This left half of a toy puppy's trunk (100,000 a year) meets the right half on the middle plane; places are (rearward, up) in mm from one point on the floor. Leg couplers turn in it on 8 mm journals at (−1.5, 52.5) and (47, 46.5), between flanges 20.6 out and leg faces 24.8 and 28.8 out, while the head, of 29.4 bore, sits 77.5 high and turns ±20° about an upright axis at 4, on a 26.5 × 1.5 friction ring at 78.7. Screws of 2.2 mm come from the right at (−5, 65), (47, 68.4), (28, 68.4) and (63, 52), from seats 2.4 past the middle, over gear-case mounts at the first two; it holds a tail's 5 mm square neck at (61.6, 70.4), rising 54°, battery-box tongues 3 × 1.2 at (−12, 45.3) and (62, 45.3), a belly door and a collar of 34.3 bore, and takes 110 N on the back.

The shell has to be skin, bearing and neck at once, which suits a moulding in ABS, parted on the middle plane so that bosses and journal bores all draw the same way. The wall is 1.6 mm.

Round pads swell from the flanks to 0.2 mm short of the legs. Inside them the bearings run from 20.8 mm out to the pad's face, 3.8 mm long in front and 7.8 behind, with 0.2 mm of play on the journals.

The half neck has a groove 26.8 mm across. In the head's 29.4 bore that leaves 1.3 mm for a 1.5 mm cord, so the ring is squeezed by 0.2. A notch in the flange above it ends the head's turn.

The first two screw bosses stop at the middle plane, against the gear case. The other two stand 2.4 mm past it to reach the right half's seats. A lip 1.2 mm high lines up the seam, and is left out at neck, tail and belly.

CAD program (CadQuery, mm):

```python
"""Left trunk shell."""

import math
import cadquery as cq

WALL = 1.6  # head and trunk
RIB = 1.2
DRAFT, BOSS_DRAFT = 1.5, 0.7  # degrees
GAP = 0.1  # between mouldings that lie against each other
RUN = 0.2  # play of moulded bearings
FIT = 0.2  # play of spigots, sockets and glued seats
LEAD = 0.3  # lead-in chamfers
LIP_H, LIP_IN = 1.2, 2.8  # locating lip: its height, and the depth of its inner face under the skin
TRUNK_SCREW_L = 9.5
PILOT_D = 1.75
BOSS_D = 4.4
SHOULDER, HIP = (-1.5, 52.5), (47, 46.5)
NECK_Y, NECK_TURN = 4, 20  # the head parts on the neck's axis
TRUNK = ((-20, 52, 52, 0, 0), (-15, 36.5, 68, 15.5, 15.5), (-4, 31, 76, 23, 23), (9, 28.5, 77, 24, 24), (25, 28, 72.5, 23, 23),
         (44, 27, 75.5, 24.5, 24.5), (58, 30, 72.5, 21, 21), (67, 38, 65, 13, 13), (71, 52, 52, 0, 0))
FULLNESS = 2.35
LEG_X = {"front": 29, "rear": 33}  # the seam at the pivot, from the middle of the puppy
HUB_DEPTH = 4.2
PAD_D, PAD_BLEND, JOURNAL_D = 17.2, 5, 8  # the pads that swell from the flanks
BEARING_Z = 20.8
MOUNT_T = 2.4
TRUNK_SCREWS = ((-5, 65), (47, 68.4), (28, 68.4), (63, 52))  # the first two also clamp the gear case
NECK_D, NECK_SEAT, NECK_BORE = 34, 77.5, 24
NECK_SPIGOT_D, NECK_FLANGE_D, NECK_FLANGE_Y, NECK_TOP, NECK_STOP_W = 29.2, 33.4, 81, 82.6, 3
ORING_CORD = 1.5
ORING_Y = 78.7
ORING_GROOVE = 1.8
ORING_SQUEEZE = 0.2
COLLAR_TOP = (75.6, 3)  # level, and slope in degrees
COLLAR_BARB = 0.4
COLLAR_BARB_W = 5
TAIL_ROOT, TAIL_RISE = (61.6, 70.4), 54  # where the tail leaves the rump, and how steeply
TAIL_NECK = 5
TAIL_SEAT = 2.7
DOOR = ((-11, 0), (-9.7, 4), (-5, 7.4), (1, 11.5), (7, 16.2), (16, 18.6), (25, 19.3), (31, 18.9), (37.5, 17.6), (45.5, 14.9), (52, 11.5), (56.5, 6), (57.5, 0))  # place rearward, half width
BAY_Z = 39.4
BAY_ROOF = 5.3
TONGUES, TONGUE_W, TONGUE_REACH = (-12, 62), 3, 9  # the bay hangs in the trunk by four tongues


def tan(degrees):
    return math.tan(math.radians(degrees))


def post(at, start, end, d, draft=BOSS_DRAFT):
    """A round post or hole along Z: d across at start, and wider by its draft toward end."""
    length = abs(end - start)
    return cq.Solid.makeCone(d / 2, d / 2 + length * tan(draft), length, cq.Vector(*at, start), cq.Vector(0, 0, end - start))


def block(at, start, end, w, h, r=0, draft=BOSS_DRAFT):
    """The same with a rectangular section, w by h, and corners of radius r."""
    more = abs(end - start) * tan(draft)
    wires = []
    for z, grow in ((start, 0), (end, more)):
        wire = cq.Workplane("XY", origin=(*at, z)).rect(w + 2 * grow, h + 2 * grow).val()
        wires.append(wire.fillet2D(r + grow, wire.Vertices()) if r else wire)
    return cq.Solid.makeLoft(wires, True)


def loop(workplane, points):
    """A smooth closed curve through the points."""
    return workplane.spline(points, periodic=True, parameters=list(range(len(points) + 1)), makeWire=True)


def resampled(points, count=48):
    curve = cq.Edge.makeSpline([cq.Vector(*p) for p in points], periodic=True)
    return [curve.positionAt(k / count).toTuple()[:2] for k in range(count)]


def ruled(*wires):
    return cq.Solid.makeLoft(list(wires), True)


def stations(rows, count):
    """Evenly spaced rows on a smooth curve through the given ones, round at both ends."""
    keys = [*rows, *((s, b, a, -one, -other) for s, a, b, one, other in rows[-2:0:-1])]
    pairs = list(zip(keys, keys[1:] + keys[:1]))
    steps = [math.sqrt((q[0] - p[0]) ** 2 + ((q[1] - p[1]) ** 2 + (q[2] - p[2]) ** 2) / 2) for p, q in pairs]
    rates = [[(v - u) / h for u, v in zip(p, q)] for (p, q), h in zip(pairs, steps)]
    slopes = list(rates)
    for i in list(range(len(keys))) * 30:
        a, b = steps[i - 1], steps[i]
        slopes[i] = [(3 * (b * r + a * s) - b * m - a * n) / (2 * (a + b)) for r, s, m, n in zip(rates[i - 1], rates[i], slopes[i - 1], slopes[(i + 1) % len(keys)])]
    out = []
    for i in range(count):
        s, k = sum(steps[:len(rows) - 1]) * (i + 0.35) / (count - 0.3), 0
        while s > steps[k]:
            s, k = s - steps[k], k + 1
        t, h = s / steps[k], steps[k]
        out.append([(1 + 2 * t) * (1 - t) ** 2 * a + t * (1 - t) ** 2 * h * p + t * t * (3 - 2 * t) * b + t * t * (t - 1) * h * q
                    for a, b, p, q in zip(*pairs[k], slopes[k], slopes[k + 1])])
    return out


def net(depth=0):
    """Sections across the half shell, as points that lie depth under its skin. They reach a little past the parting face."""
    count, across = 40, 18
    turns = [math.pi * j / across for j in range(across + 1)]
    points = []
    for s, a, b, height, _ in stations(TRUNK, count):
        section = []
        for t in turns:
            r = (abs(math.cos(t)) ** FULLNESS + math.sin(t) ** FULLNESS) ** (-1 / FULLNESS)
            rise = r * math.sin(t)
            u = (a + b) / 2 + (b - a) / 2 * r * math.cos(t) * (1 - tan(DRAFT) * rise)
            section.append(cq.Vector(s, u, height * rise))
        points.append(section)
    out = []
    for i, section in enumerate(points):
        before, after, moved = points[max(i - 1, 0)], points[min(i + 1, count - 1)], []
        for j, p in enumerate(section):
            normal = (after[j] - before[j]).cross(section[min(j + 1, across)] - section[max(j - 1, 0)]).normalized()
            q = p + normal * depth
            if j in (0, across):
                q = cq.Vector(q.x, q.y, 0)
            moved.append(q - cq.Vector(0, 0, 0.25 * (1 - math.sin(turns[j])) ** 2))
        if i in (0, count - 1):
            x = moved[across // 2].x
            moved = [cq.Vector(x, q.y, q.z) for q in moved]
        out.append(moved)
    return out


def beyond(plane, reach=400):
    """All that lies under a plane."""
    return cq.Workplane(plane).rect(2 * reach, 2 * reach).extrude(-reach).val()


def dome(depth=0):
    """The solid under the skin of the half shell, or under the face that lies depth inside it."""
    wires = [cq.Wire.assembleEdges([cq.Edge.makeSpline(s, parameters=list(range(len(s)))), cq.Edge.makeLine(s[-1], s[0])]) for s in net(depth)]
    return cq.Solid.makeLoft(wires).cut(beyond("XY"))


# All on the inner side of the half shell, up to a depth under its skin: bosses and ribs end there.
INSIDE = dome(0.8).fuse(beyond("XY"))


def clipped(solid):
    return solid.intersect(INSIDE)


def rim(depth, z):
    sections = net(depth)[1:-1]
    outline = resampled([(p.x, p.y) for p in [s[0] for s in sections] + [s[-1] for s in sections[::-1]]], 60)
    return loop(cq.Workplane("XY", origin=(0, 0, z)), outline).val()


def lip(gaps):
    """The lip that enters the other half."""
    tongue = ruled(rim(WALL + 2 * GAP, -LIP_H), rim(WALL + GAP, 0))
    return tongue.cut(ruled(rim(LIP_IN - 0.12, -2), rim(LIP_IN - 0.08, 1))).cut(*gaps)


def within_lip(gaps):
    """The wall thickens toward the seam, to carry the lip."""
    return ruled(rim(LIP_IN, -1), rim(LIP_IN + 0.6, 60)).fuse(*gaps)


def mouth(at, level, d):
    """The lead-in of a bore, in a face at level that looks down."""
    return post(at, level + LEAD, level - LEAD, d - 0.01, 45)


def upright(profile):
    """A profile of (radius, height) points, turned about the neck's upright axis."""
    return cq.Workplane("XY", origin=(NECK_Y, 0, 0)).polyline(profile).close().revolve(360, (0, 0), (0, 1))


def neck():
    spigot, groove, flange, slope = NECK_SPIGOT_D / 2, (NECK_SPIGOT_D + RUN) / 2 - ORING_CORD + ORING_SQUEEZE, NECK_FLANGE_D / 2, 0.08
    low, high = ORING_Y - ORING_GROOVE / 2, ORING_Y + ORING_GROOVE / 2
    return upright([(0, 62), (NECK_D / 2, 62), (NECK_D / 2, NECK_SEAT - slope), (spigot, NECK_SEAT), (spigot, low - slope), (groove, low), (groove, high),
                    (spigot, high + slope), (spigot, NECK_FLANGE_Y), (flange, NECK_FLANGE_Y + slope), (flange, NECK_TOP - 3 * slope), (0, NECK_TOP + 0.6)])


def neck_bore():
    wide = NECK_D / 2 - WALL
    return upright([(0, 60), (wide, 60), (wide, 74), (NECK_BORE / 2, 76.3), (NECK_BORE / 2, 95), (0, 95)])


def neck_notch():
    """The gap in the neck's flange, in which the head's stop swings."""
    edge, reach = NECK_STOP_W / 2 / math.cos(math.radians(NECK_TURN)), 20
    corners = [(NECK_Y, -1), (NECK_Y + reach, -1), (NECK_Y + reach, edge + reach * tan(NECK_TURN)), (NECK_Y, edge)]
    outline = cq.Wire.makePolygon([cq.Vector(x, NECK_FLANGE_Y - 0.4 + z * tan(DRAFT), z) for x, z in corners], close=True)
    return cq.Solid.extrudeLinear(outline, [], cq.Vector(0, 15, 0))


COLLAR_PLANE = cq.Plane(origin=(NECK_Y, COLLAR_TOP[0], 0), xDir=(0, 0, 1), normal=(-tan(COLLAR_TOP[1]), 1, 0))


def barb_pocket():
    return (
        cq.Workplane(COLLAR_PLANE)
        .workplane(offset=-LEAD - 0.9)
        .center(NECK_D / 2 - COLLAR_BARB - GAP, 0)
        .box(1, COLLAR_BARB_W + 2 * FIT, 0.9 + 1.5 * GAP, centered=(False, True, False))
    )


def door_plan(top=42):
    """The door's outline, as a prism that stands upright through the belly."""
    outline = resampled([*DOOR, *((y, -w) for y, w in DOOR[-2:0:-1])])
    return loop(cq.Workplane("XZ", origin=(0, -20, 0)), outline).extrude(-(top + 20))


TAIL_PLANE = cq.Plane(origin=(*TAIL_ROOT, 0), xDir=(0, 0, 1), normal=(math.cos(math.radians(TAIL_RISE)), math.sin(math.radians(TAIL_RISE)), 0))


def tail_hole():
    return cq.Workplane(TAIL_PLANE).workplane(offset=-5).rect(TAIL_NECK + GAP, TAIL_NECK + GAP).extrude(25)


def pad_face(leg):
    return LEG_X[leg] - HUB_DEPTH - RUN


PIVOT = {"front": SHOULDER, "rear": HIP}
TONGUE_Y = BAY_Z + BAY_ROOF + RIB / 2


def trunk_lip_gaps(more=0):
    """The lip is left out at the neck, the tail and the belly."""
    return [block((x, y), -5, 30, w + 2 * more, h + 2 * more, draft=-BOSS_DRAFT) for x, y, w, h in ((NECK_Y, 80, NECK_D + 1, 30), (66, 73, 24, 22), (25, 20, 120, 38))]


def trunk_half():
    """The trunk's half shell, without its lip and screw bosses."""
    tail_seat = cq.Plane(origin=TAIL_PLANE.origin - TAIL_PLANE.zDir * TAIL_SEAT, normal=TAIL_PLANE.zDir * -1 - cq.Vector(0, 0, tan(BOSS_DRAFT)))
    room = cq.Workplane(obj=dome(WALL)).cut(beyond(tail_seat)).intersect(within_lip(trunk_lip_gaps()))

    half = cq.Workplane(obj=dome())
    for leg, at in PIVOT.items():
        half = half.union(post(at, pad_face(leg), 15, PAD_D, 10))  # pads under the legs
    half = half.edges("%BSPLINE").filter(lambda edge: edge.Center().z > 15).fillet(PAD_BLEND)
    half = half.union(neck().cut(beyond("XY"))).cut(room)

    for leg, at in PIVOT.items():
        half = (
            half.cut(post(at, pad_face(leg) - WALL, 14, PAD_D - 2 * WALL, 10))
            .union(post(at, BEARING_Z, pad_face(leg) - 0.5, JOURNAL_D + 2.8))  # bearings
            .cut(post(at, BEARING_Z - 1, 35, JOURNAL_D + RUN + 0.03, -BOSS_DRAFT))
            .cut(mouth(at, BEARING_Z, JOURNAL_D + RUN))
        )

    for y in TONGUES:
        at = (y, TONGUE_Y)
        half = (
            half.union(clipped(block(at, TONGUE_REACH - 3, 30, TONGUE_W + 2.6, RIB + 2.6, 1)))  # sockets for the bay
            .cut(block(at, TONGUE_REACH, 0, TONGUE_W + FIT, RIB + FIT))
            .cut(block(at, TONGUE_REACH - 2.5, TONGUE_REACH - 3.5, TONGUE_W + FIT, RIB + FIT, draft=45))  # their lead-ins
        )

    for opening in (neck_bore(), neck_notch(), barb_pocket(), door_plan(), tail_hole()):
        half = half.cut(opening)
    return half


ends = [0, 0, -MOUNT_T, -MOUNT_T]
shell = trunk_half().union(lip(trunk_lip_gaps(0.3)))
for at, end in zip(TRUNK_SCREWS, ends):
    shell = shell.union(clipped(post(at, end, 30, BOSS_D)))
for at, end in zip(TRUNK_SCREWS, ends):
    shell = shell.cut(post(at, end, end + TRUNK_SCREW_L, PILOT_D, -BOSS_DRAFT))

result = shell
```
